- Keeps gas from escaping between a charger and the inlet valve of a cream dispenser while the charger is pierced and emptied.
- Datum: the flat face on which the seal stands.
- Inside it: a steel anvil, 8.7 mm in diameter and 2 mm high. The charger's neck, also 8.7 mm, comes down to rest on it.
- Around it: a steel ring with a 12.5 mm bore, closed at 6.7 mm by a roof with a 9.2 mm hole for the neck.
- A piercing point stands 4.6 mm high on the axis. The neck must be sealed before it gets that low.
- Gas at 60 bar, cold as it expands. The anvil takes the piercing force.
- Assembled by hand; replaceable.
- 50,000 a year, plus spares.

The seal has to grip two steel cylinders of the same size, one fixed and one arriving. A ring with a bead near each end does both: the lower bead holds the anvil, the upper one the neck. Both ends are alike, so it can't be fitted upside down.

The beads are 7.9 mm in bore, 0.4 mm tighter a side than the steel. The upper one has its full grip 5.2 mm up, so the neck is sealed 0.6 mm before it meets the point. Each bead has sloping flanks, which lead the neck in.

Between the beads the bore opens to 10.4 mm. Gas fills this room and presses the rubber outward against the steel ring. The seal is 6.4 mm long in a 6.7 mm space, so the roof doesn't crush it.

It is compression-moulded in NBR, soft enough for the beads to strip off the core.

The model, in CadQuery:

```python
"""Neck seal."""

import cadquery as cq

seal_d, seal_l, seal_bead_d, seal_bore, seal_bead = 12.5, 6.4, 7.9, 10.4, 0.8  # neck seal: one bead grips the anvil, one the charger's neck


def half_section(*points):
    """The section that a round piece is revolved from; a point is (diameter, height)."""
    return cq.Workplane("XZ").polyline([(d / 2, z) for d, z in points]).close()


lower = [(seal_d, 0), (seal_bore, 0), (seal_bead_d, seal_bead), (seal_bead_d, 1.5 * seal_bead), (seal_bore, 2.5 * seal_bead)]
seal = half_section(*lower, *((d, seal_l - z) for d, z in reversed(lower))).revolve(360, (0, 0, 0), (0, 1, 0))

result = seal
```
